A robot wrist's bend reducer is open at its outer end, and a cover must keep grease in and splashed dielectric out. Heights are from the yoke face on which the reducer stands. The reducer's flange is 140 mm across and reaches 14 mm; a 112 mm body goes on to 16 mm. In the middle, a shaft's end washer and screw, 24 mm across, turn at up to 1,670 rpm and reach 24 mm. Eight M6 threads in the yoke, on a 126 mm circle, serve reducer and cover together; their class 12.9 screws, with a 6 mm dowel beside them, hold the reducer against 612 N m at peak. Old grease must be able to leave through an M8 × 1 plug on the axis. The yoke's cheek is 158 mm across its round and 150 mm across two flats at its sides, the cover swings with it, and 1,200 covers are needed a year.

The cover is round and carries little but the pressure of its screws, so it is turned from 6061-T6 bar, then counterbored and tapped. Its outside follows the cheek's 158 mm round, overhangs each flat by up to 4 mm, and domes up to 35 mm.

It bears on the reducer's flange at 14 mm. The skirt goes on down round the flange with a 141 mm bore and stops 0.5 mm above the yoke, so only one face seats. A rebate 1.2 mm deep squeezes a 1.5 mm O-ring to 80% of its thickness.

Inside, the roof rises to 27 mm, which leaves 3 mm over the turning screw head. The wall above it is 8 mm thick and takes the outlet plug's thread. Counterbores leave 5 mm of metal under the M6 heads, and the same screws clamp cover and reducer to the yoke. Each head bears on only 35 mm² of aluminium. At a 12.9 screw's full 17 N m it would press with 17 kN, about 490 MPa, and sink in, since 6061-T6 yields at 275 MPa. So these screws are tightened to 9 N m: about 9 kN each, or 260 MPa under the heads. With a friction of 0.15 the eight then hold 8 × 9 kN × 0.15 × 63 mm = 680 N m, before the dowel takes any.

The part in FreeCAD (millimetres):

```python
"""Grease cover."""

import math
import FreeCAD as App
import Part
from FreeCAD import Vector


def bolt_circle(at, pcd, count, start=0):
    turns = [math.radians(start + 360 * k / count) for k in range(count)]
    return [at + Vector(pcd / 2 * math.cos(t), pcd / 2 * math.sin(t), 0) for t in turns]


LEAD_IN = 0.5
CLEARANCE = {6: 6.6}
SQUEEZE = 0.8  # of its thickness, what is left of a fitted O-ring or gasket
CASE_PCD, CASE_COUNT = 126, 8
TOP_RING, TOP_COVER_SEAT, TOP_COVER_GAP = (113, 1.5), 56 - 42, 0.5
RING_SEAT = TOP_COVER_SEAT + SQUEEZE * TOP_RING[1]

# (diameter, z), and the radius of the arc that ends there
TOP_COVER = [
    # up the outside
    (158 - 2 * LEAD_IN, TOP_COVER_GAP),
    (158, TOP_COVER_GAP + LEAD_IN),
    (158, 16),
    (143, 25.5, 10),
    (24, 35, 250),
    (0, 35),
    # down the bore
    (0, 27),
    (50, 27),
    (112.4, 17),
    (112.4, RING_SEAT + LEAD_IN),
    (112.4 + 2 * LEAD_IN, RING_SEAT),
    (116.4, RING_SEAT),
    (116.4, TOP_COVER_SEAT + LEAD_IN),
    (116.4 + 2 * LEAD_IN, TOP_COVER_SEAT),
    (141, TOP_COVER_SEAT),
    (141, TOP_COVER_GAP + LEAD_IN),
    (141 + 2 * LEAD_IN, TOP_COVER_GAP),
]


def revolved(points):
    """A solid of revolution about Z; its arcs bulge outwards."""
    edges = []
    for a, b in zip(points, points[1:] + points[:1]):
        start, end = Vector(a[0] / 2, 0, a[1]), Vector(b[0] / 2, 0, b[1])
        if len(b) > 2:
            radius, chord = b[2], end - start
            sagitta = radius - math.sqrt(radius**2 - (chord.Length / 2) ** 2)
            outwards = Vector(chord.z, 0, -chord.x).normalize()
            middle = (start + end) * 0.5 + outwards * sagitta
            edges.append(Part.Arc(start, middle, end).toShape())
        else:
            edges.append(Part.LineSegment(start, end).toShape())
    return Part.Face(Part.Wire(edges)).revolve(Vector(0, 0, 0), Vector(0, 0, 1), 360)


def drilled(places, d, depth):
    return [Part.makeCylinder(d / 2, depth, at, Vector(0, 0, -1)) for at in places]


# M8 x 1, for a nipple DIN 71412 or a plug DIN 908.
TOP_COVER_PLUG = drilled([Vector(0, 0, 36)], 8, 11)
TOP_COVER_SCREWS = bolt_circle(Vector(0, 0, 31), CASE_PCD, CASE_COUNT, 22.5)
TOP_COVER_SINKS = drilled(TOP_COVER_SCREWS, 11, 12)
TOP_COVER_HOLES = drilled(TOP_COVER_SCREWS, CLEARANCE[6], 18)

result = revolved(TOP_COVER)
for tool in TOP_COVER_SINKS + TOP_COVER_HOLES + TOP_COVER_PLUG:
    result = result.cut(tool)
Part.show(result)
```
